One is needed a year: the floor of a display robot's head, which joins shell and camera to the neck.

- Datum: the turning axis; y runs to the back.
- Shell: nylon, with 2.5 mm walls inside the outer corners (±43, −158), (±128, −84), (±128, 180), (±90, 218). M3 threads face down at (±72, −121), (±115, −83), (±119, 110), (±89, 209). The shell's length may stray by about 1 mm.
- Neck: a 6 mm plastic disc, 224 mm across, lies under the floor, over a 60 mm steel flange with four M5 threads on a 45 mm circle at 45°.
- Leads rise through a 14 mm hole in the disc and mustn't rub on the floor.
- Stop pin: a steel foot seats under the floor at (0, −70), held by an M6 screw from above.
- Camera bracket: M3 threads at (±12, −120).
- Load: 100 N down at (172, −217), through the shell.

A flat sheet meets every interface, so I laser-cut it from 2.5 mm aluminium 6061-T6. The outline follows the shell's inner wall with 0.8 mm to spare all round. A gap of 0.4 mm would be too little lengthwise: a shell 1 mm short would use up the 0.8 mm of both ends and bind by 0.2 mm. With 1.6 mm at both ends together, such a shell keeps 0.6 mm of play.

The load lies 277 mm from the axis, ahead and to one side. It bends the floor where it leaves the steel flange, 30 mm from the axis: 100 N × 247 mm = 24.7 N m. Over the floor's full width on that slant, 276 mm, that is 86 MPa. The stress will crowd toward the flange, though the disc beneath helps, so a proof load must settle it.

The shell's length strays, so not all eight holes can be round. The four at mid-length are plain 3.6 mm holes and locate the shell. The four at nose and back are slots, 4.6 mm long in y.

The middle hole is 24 mm, wider than the disc's, so the leads touch only plastic. The cut edges are broken before painting, because hands reach them. The seats of pin and screws stay bare.

The model, in build123d:

```python
"""Head floor."""

import math
from build123d import *

SIDES = (1, -1)  # the robot's left (+x), then its right
CLEAR = {3: 3.4, 4: 4.5, 5: 5.5, 6: 6.6, 10: 11}  # clearance holes
SHAFT_PCD = 45
NECK_BORE = 12
HEAD_STOP_R = 70
HEAD_PLAN = [(43, -158, 694), (128, -84, 677), (128, 180, 677), (90, 218, 677)]
HEAD_WALL = 2.5
HEAD_FLOOR_T = 2.5
HEAD_COLUMN = (115, -83)
HEAD_SCREWS = [(s * x, y) for s in SIDES for x, y in ((72, -121), HEAD_COLUMN, (119, 110), (89, 209))]
HEAD_HOLE, HEAD_SLOT = 3.6, 1  # ISO 273 coarse; slotted at nose and back, as the nylon shell's length strays
CAMERA_FOOT_SCREWS = [(x, -120) for x in (-12, 12)]


def polar(radius, degrees):
    return radius * math.cos(math.radians(degrees)), radius * math.sin(math.radians(degrees))


def circle_of(diameter, count, start=0):
    return [polar(diameter / 2, start + 360 * k / count) for k in range(count)]


def holes(d, points):
    with Locations(*points):
        Circle(d / 2, mode=Mode.SUBTRACT)


def head_plan(inset):
    with BuildSketch() as plan:
        Polygon(*[(x, y) for x, y, _ in HEAD_PLAN], *[(-x, y) for x, y, _ in HEAD_PLAN[::-1]], align=None)
        if inset:
            offset(amount=-inset, kind=Kind.INTERSECTION)
    return plan.sketch


ends = [pick(y for _, y in HEAD_SCREWS) for pick in (min, max)]
with BuildPart() as floor:
    with BuildSketch():
        add(head_plan(HEAD_WALL + 0.8))  # a shell 1 mm short still passes over it
        holes(2 * NECK_BORE, [(0, 0)])  # the leads bear on the neck plate, not on this edge
        holes(CLEAR[6], [(0, -HEAD_STOP_R)])
        holes(CLEAR[5], circle_of(SHAFT_PCD, 4, 45))
        holes(CLEAR[3], CAMERA_FOOT_SCREWS)
        holes(HEAD_HOLE, [(x, y) for x, y in HEAD_SCREWS if y not in ends])
        with Locations(*[(x, y) for x, y in HEAD_SCREWS if y in ends]):
            SlotCenterToCenter(HEAD_SLOT, HEAD_HOLE, rotation=90, mode=Mode.SUBTRACT)
    extrude(amount=HEAD_FLOOR_T)

result = floor.part
```
